Please design the rear half of a robot's torso shell. It must come off straight backward with arms and head in place. x runs back and y sideways from the upright axis; z is from the floor.

- Front half: meets it at x = 15.
- Shoulder housings: 48 mm round, along y at x = 15, z = 1,203, passing out through the sides.
- Neck collar: 116 mm round on the upright axis, from z = 1,285.
- Waist: back at x = 136, half width 141 at z = 968; a belt covers the edge up to z = 986.
- M4 threads behind the shell: facing back at y = ±70, z = 1,139, and facing sideways at x = 26, z = 997. The lower pair's height varies slightly.
- Shoulder plate inside: reaches x = 136 at z = 1,155.
- Emergency button: 22 mm panel type with a 30 mm collar, facing back at x = 157, z = 1,200. It gets slapped.

Wiped with wet cloths. 20 a year.

This is a large, smooth, open shell in small numbers, so it is vacuum formed from ABS with a 3 mm wall, then trimmed and routed.

The seam runs through the shoulder axis. Each armhole is therefore a half circle in this part, and the shell pulls back past the housings. The holes are 54 mm, 3 mm clear of the housing all round. The neck opening is 121 mm, which leaves 2.5 mm round the collar. The sides lean in by 2.5° away from the seam, so that the shell leaves its tool. The edge stops 0.1 mm behind the seam plane.

The back is curved, but the button needs a flat seat. A 36 mm flat stands on a sloping cone, which forms without an undercut. It is only 2 mm proud and hardly stiffens the wall, so the 3 mm wall takes a slap by itself. Reckoned as a flat disc 150 mm across, held at its rim and pushed by the 30 mm collar with 200 N, it sees about 25 MPa and gives about 2 mm; ABS yields at about 40 MPa. The button's hole is 22.5 mm.

The upper screws have 4.5 mm holes. The lower ones have 5 mm, to take the variation in height.

The model, in build123d:

```python
"""Torso back."""

import math
from bisect import bisect
from functools import cache
from itertools import accumulate
from build123d import *

SHOULDER_X = 15
SHOULDER_Z = 1203
LEFT, RIGHT = -1, 1
SIDES = (LEFT, RIGHT)
FORMED_WALL = 3
GATHER = 0.1  # the wall of the button's cone is drawn thicker by this share
LAND_EDGE = 7
WAIST_Z = 968
WAIST = (-124, 136, 141, 2.6)
TORSO_TOP, TORSO_DRAFT, ARMHOLE_D, NECK_HOLE_D, SEAM_GAP = 1313, 2.5, 54, 121, 0.2  # two halves with draft, which come off their tools
TORSO = ((WAIST_Z + 0.5, *WAIST), (988, -124, 136, 142, 2.6), (1030, -122, 139, 152, 2.7), (1090, -122, 146, 172, 3),
         (1150, -122, 152, 190, 3.2), (1200, -122, 155, 195, 3.3), (1235, -119, 153, 193, 3.3), (1263, -109, 143, 181, 3.2),
         (1283, -91, 123, 158, 3), (1292, -70, 90, 112, 2.6), (1295, -55, 57, 60, 2.1), (1300, -46, 46, 47, 2), (TORSO_TOP, -43, 43, 43, 2))
BUCKLE_RANGER_Z = 963
COLLAR_LOW = 1285
STOP_X, STOP_Z, STOP_LAND = 157, 1200, 36  # the stop button stands between the shoulder blades, at the height of ISO 13850
CONTROL_HOLE = 22.5
CLEAR = {2.5: 2.9, 3: 3.4, 4: 4.5, 5: 5.5, 6: 6.6, 8: 9}
TORSO_HOLE = 5  # for the lower M4 screws, whose threads vary in height
RANGER_WAY_AT = -15
RANGER_LEAD_D = 10
SIDE_SCREW_AT = (26, 997)
BUCKLE_SCREW_AT = (38, 976)
MOUNT_SCREW_AT = (70, 1139)


def profile_of(rows):
    """The sizes at a fraction of the way along rows, on curves that pass through them and never overshoot; and fractions that crowd where they turn."""
    steps = [math.hypot(b[0] - a[0], max(abs(v - u) for u, v in zip(a[1:5], b[1:5]))) for a, b in zip(rows, rows[1:])]
    rates = [[(v - u) / h for u, v in zip(a, b)] for a, b, h in zip(rows, rows[1:], steps)]
    slopes = [rates[0], *([2 * p * q / (p + q) if p * q > 0 else 0 for p, q in zip(a, b)] for a, b in zip(rates, rates[1:])), rates[-1]]
    run = [0, *accumulate(steps)]

    @cache
    def sizes(fraction):
        k = min(max(bisect(run, fraction * run[-1]) - 1, 0), len(steps) - 1)
        t, h = (fraction * run[-1] - run[k]) / steps[k], steps[k]
        return [(1 + 2 * t) * (1 - t) ** 2 * a + t * (1 - t) ** 2 * h * p + t * t * (3 - 2 * t) * b + t * t * (t - 1) * h * q
                for a, b, p, q in zip(rows[k], rows[k + 1], slopes[k], slopes[k + 1])]

    fine = [k / 400 for k in range(401)]
    spacing = [min(h / 2.5 + 0.25 * max(a - f * run[-1], f * run[-1] - a - h, 0) for a, h in zip(run, steps)) for f in fine]
    count = [0, *accumulate(run[-1] / 400 / s for s in spacing[1:])]
    total = round(count[-1])
    marks = [(bisect(count, c := count[-1] * k / total) - 1, c) for k in range(1, total)]
    return sizes, [0, *((i + (c - count[i]) / (count[i + 1] - count[i])) / 400 for i, c in marks), 1]


def oval_point(x0, x1, y0, y1, fullness, angle, widest=None):
    """A point of the full oval that fills x0..x1 and y0..y1 and is widest at x = widest; fullness may be (toward x1, toward x0)."""
    c, s, widest = math.cos(angle), math.sin(angle), (x0 + x1) / 2 if widest is None else widest
    n = fullness[c < 0] if isinstance(fullness, tuple) else fullness
    r = (abs(c) ** n + abs(s) ** n) ** (-1 / n)
    return widest + r * c * (x1 - widest if c > 0 else widest - x0), (y0 + y1) / 2 + r * s * (y1 - y0) / 2


def sculpt(rows, wall=0.0, ends=(0, 0), widest=None, warp=None, half=0, points=36):
    """A smooth solid through rows along Z, or the body that lies wall inside it; ends shift its two end faces.
    warp moves each point of the skin; half (1 or -1) gives only that side of x = widest, and a little more."""
    rows = [r if len(r) == 6 else (*r[:3], -r[3], r[3], r[4]) for r in rows]
    sizes, marks = profile_of(rows)

    def plain(f, angle):
        z, *box, n = sizes(f)
        return Vector(*oval_point(*box, n, angle, widest), z)

    def normal(skin, f, angle):
        return (skin(f, angle + 0.01) - skin(f, angle - 0.01)).cross(skin(f + 0.002, angle) - skin(f - 0.002, angle)).normalized()

    def outside(f, angle):
        return warp(plain(f, angle), normal(plain, f, angle)) if warp else plain(f, angle)

    if half:
        angles = [math.radians(90 - 90 * half + (96 + bool(wall) * 3) * (2 * k / points - 1)) for k in range(points + 1)]
    else:
        angles = [math.tau * k / points for k in range(points)]
    wires = []
    for f in marks:
        ring = [outside(f, a) - normal(outside, f, a) * wall if wall else outside(f, a) for a in angles]
        if f in (0, 1):
            ring = [Vector(p.X, p.Y, sizes(f)[0] + ends[int(f)]) for p in ring]
        elif not all(rows[0][0] + ends[0] + 0.1 < p.Z < rows[-1][0] + ends[1] - 0.1 for p in ring):
            continue
        edge = Edge.make_spline(ring, periodic=not half, parameters=list(range(points + 1)))
        wires.append(Wire([edge, Edge.make_line(ring[-1], ring[0])] if half else [edge]))
    return Solid.make_loft(wires)


def on_skin(body, start, way):
    """The place where a line from start first meets body; its z points out of the body."""
    point, normal = min(body.find_intersection_points(Axis(start, way)), key=lambda hit: (hit[0] - Vector(start)).length)
    normal = normal if normal.dot(Vector(way)) < 0 else -normal
    return facing(point, normal, Vector(0, 0, 1).cross(normal))


def facing(point, way, across=None):
    """The place at point whose z runs along way."""
    return Location(Plane(point, x_dir=across, z_dir=way))


def outward(side, x, out, z):
    """The place on one side whose z runs outward and whose y is up."""
    return facing((x, side * out, z), (0, side, 0), (-side, 0, 0))


def forward(x, y, z):
    return facing((x, y, z), (-1, 0, 0), (0, -1, 0))


def backward(x, y, z):
    return facing((x, y, z), (1, 0, 0), (0, 1, 0))


def rounds(places, d, z0, z1, mode=Mode.ADD):
    """Cylinders of diameter d from z0 to z1 along the z of each place, in the part being built."""
    return add([Solid.make_cylinder(d / 2, abs(z1 - z0), Plane(p * Pos(0, 0, min(z0, z1)))) for p in places], mode=mode)


def bores(places, d, z0, z1):
    return rounds(places, d, z0, z1, Mode.SUBTRACT)


def turned(profile):
    """The section of a round piece from its (radius, z) corners, to revolve about Z."""
    return Face(Wire.make_polygon([(r, 0, z) for r, z in profile]))


ORIGIN = [Location()]
STOP_AT = backward(STOP_X, 0, STOP_Z)


def land(d, slope, depth, wall):
    """A flat of diameter d that stands on a cone, or the body that lies wall inside it."""
    rim = d / 2 + (LAND_EDGE - wall) * math.tan(math.radians(slope / 2)) - GATHER * wall / math.sin(math.radians(slope))
    section = turned([(0, -wall), (rim, -wall), (rim + depth / math.tan(math.radians(slope)), -wall - depth), (0, -wall - depth)])
    return Solid.revolve(section.fillet_2d(LAND_EDGE - wall, [section.vertices().sort_by_distance((rim, 0, -wall))[0]]), 360, Axis.Z)


@cache
def torso_body(half, wall=0):
    """The front (-1) or back (1) of the torso, with draft away from the seam."""
    def drafted(point, normal):
        lean = math.tan(math.radians(TORSO_DRAFT)) * (point.X - SHOULDER_X) * half
        return point - Vector(0, normal.Y, max(normal.Z, 0) ** 3 * 0.6) * lean
    return sculpt(TORSO, wall, (-bool(wall), bool(wall)), SHOULDER_X, drafted, half, points=24)


def torso_form(half, wall=0):
    """The same, with the flat for the stop button on the back."""
    return torso_body(half, wall) + STOP_AT * land(STOP_LAND, 30, 8, wall) if half > 0 else torso_body(half, wall)


SHOULDERS = [outward(s, SHOULDER_X, 0, SHOULDER_Z) for s in SIDES]
FRONT_LEAD_HOLES = ((forward(0, 0, 1110), 24), (forward(0, 0, BUCKLE_RANGER_Z - RANGER_WAY_AT), RANGER_LEAD_D))


@cache
def mount_screws(half):
    return [on_skin(torso_body(half), (half * 400, s * MOUNT_SCREW_AT[0], MOUNT_SCREW_AT[1]), (-half, 0, 0)) for s in SIDES]


@cache
def side_screws():
    return [on_skin(torso_body(1), (SIDE_SCREW_AT[0], s * 400, SIDE_SCREW_AT[1]), (0, -s, 0)) for s in SIDES]


@cache
def buckle_screws():
    return [on_skin(torso_body(-1), (-400, s * BUCKLE_SCREW_AT[0], BUCKLE_SCREW_AT[1]), (1, 0, 0)) for s in SIDES]


def drilled(holes, depth=9):
    for d in sorted({d for _, d in holes}):
        bores([p for p, size in holes if size == d], d, -depth, 6)


def torso_holes(half):
    sawn = [(f * Pos(0, 0, 194), ARMHOLE_D) for f in SHOULDERS]
    screws = [(p, CLEAR[4]) for p in mount_screws(half)] + [(p, TORSO_HOLE) for p in (side_screws() if half > 0 else buckle_screws())]
    return sawn + screws + ([(STOP_AT, CONTROL_HOLE)] if half > 0 else [(p * Pos(0, 0, 123), d) for p, d in FRONT_LEAD_HOLES])


half = 1

with BuildPart() as part:
    add(torso_form(half))
    add(torso_form(half, FORMED_WALL), mode=Mode.SUBTRACT)
    split(bisect_by=Plane((SHOULDER_X + half * SEAM_GAP / 2, 0, 0), z_dir=(half, 0, 0)), keep=Keep.TOP)
    bores(ORIGIN, NECK_HOLE_D, COLLAR_LOW - 1, TORSO_TOP + 1)
    drilled(torso_holes(half), 12)

result = part.part
```
